At the back of a drawer cabinet, this part holds the tails of four drawer slides, on the right and on the left. Take as datum the back panel's inner face, in the slides' mounting plane, midway up the four slides. The panel's edge flange has its front face 22 mm ahead of the datum, from 12.5 to 28.5 mm outboard. The slide channels are 10 mm wide, running inboard from the mounting plane, and 35 mm high, with corners rounded to 2 mm; they end 16.4 mm ahead of the panel and lie at a pitch of 145 mm centred on the datum; each tail pushes up with 35 N or down with 30 N as its drawer moves. Two M4 screws, 145 mm above and below and 10 mm ahead of the panel, are driven outwards through its edge and need screwdriver access. A 5 mm wall screw passes the panel 33 mm inboard and 260 mm up, and pulls with 60 N. The part is painted with the panel after welding, about 0.075 mm thick. There is room for 278 mm up and down; 40,000 are needed a year.

The tails need a face 22 mm ahead of the panel, so I fold a Z from 0.8 mm steel. Its web lies on the panel's edge flange and its 16 mm foot on the panel, and spot welds at both close a box. Tail loads are small: even if only 2 mm of the 0.8 mm edge bears, 35 N is about 22 MPa.

The load reverses, so a loose window would knock. Each window tapers from 35.4 mm to 34.9 mm in height towards its inboard side. The channel keeps its full 35 mm only up to its rounded corners, 8 mm inboard, where the bare window is 35.0 mm too and merely touches; 0.075 mm of paint on each edge makes it pinch there by about 0.14 mm. All four are punched in one stroke, which holds their pitch.

Recesses 14 mm high let the screwdriver through, and leave 4 mm of the riser against the panel. The 6 mm wall-screw hole is repeated at the lower end. That makes the part symmetrical about half height, so a half turn makes a right-hand upright a left-hand one, and one stamping tool covers all 40,000.

The part in FreeCAD (millimetres):

```python
"""Rear upright. Serves both sides. Origin: on the back panel, in the slides' mounting plane, at half height."""

import FreeCAD as App
import Part
from FreeCAD import Vector

W = 425
BAR, OPEN_H, DRAWERS = 25, 120, 4                        # BAR: the face of posts, crossbars and top
TF = 0.8
PLAY = 0.2
STEP = 22
REAR_L, REAR_W, REAR_FOOT = 545, 25, 16                  # rear upright
RECESS_H, RECESS_LAND = 14, 4                            # its recesses for the screwdriver
PINCH = 0.5                                              # its windows narrow by this, to grip the lips of the slides' tails
ANCHOR_D, ANCHOR_RISE = 6, 260                           # two 5 mm wall screws pass the rear uprights and the back, this far above half height
PITCH = OPEN_H + BAR
OPEN_X = W / 2 - BAR
SLIDE_H = 35
SLIDE_X = 175
CHANNEL_W = 10
ANCHOR_X = SLIDE_X - REAR_W - REAR_FOOT / 2

wall, face, x, z = -REAR_W, -STEP, CHANNEL_W / 2 + PLAY, SLIDE_H / 2 + PLAY


def near(shape, *point):
    return min(shape.Edges, key=lambda e: e.CenterOfMass.distanceToPoint(Vector(*point)))


# Sheet bent square
profile = [
    (OPEN_X + REAR_FOOT - SLIDE_X, face),
    (wall, face),
    (wall, 0),
    (wall - REAR_FOOT, 0),
    (wall - REAR_FOOT, -TF),
    (wall - TF, -TF),
    (wall - TF, face - TF),
    (OPEN_X + REAR_FOOT - SLIDE_X, face - TF),
]
outline = Part.makePolygon([Vector(px, py, -REAR_L / 2) for px, py in profile + profile[:1]])
upright = Part.Face(outline).extrude(Vector(0, 0, REAR_L))
upright = upright.makeFillet(TF, [near(upright, wall, face, 0), near(upright, wall - TF, -TF, 0)])
upright = upright.makeFillet(2 * TF, [near(upright, wall - TF, face - TF, 0), near(upright, wall, 0, 0)])

# Windows for the slides' tails
outline = Part.makePolygon([
    Vector(x, 0, -z),
    Vector(x, 0, z),
    Vector(-x, 0, z - PINCH / 2),
    Vector(-x, 0, PINCH / 2 - z),
    Vector(x, 0, -z),
])
window = Part.Face(outline).extrude(Vector(0, -TF, 0))
windows = [
    window.translated(Vector(-CHANNEL_W / 2, -STEP, (k - (DRAWERS - 1) / 2) * PITCH))
    for k in range(DRAWERS)
]

# Holes for the wall screws
anchors = [
    Part.makeCylinder(ANCHOR_D / 2, 2 * TF, Vector(ANCHOR_X - SLIDE_X, 0, s * ANCHOR_RISE), Vector(0, -1, 0))
    for s in (1, -1)
]

# Recesses for the screwdriver
recesses = [
    Part.makeBox(
        OPEN_X - SLIDE_X - RECESS_LAND - wall + TF,
        STEP + TF - RECESS_LAND,
        RECESS_H,
        Vector(wall - TF, face - TF, s * PITCH - RECESS_H / 2),
    )
    for s in (-1, 1)
]

result = upright.cut(windows + anchors + recesses)
Part.show(result)
```
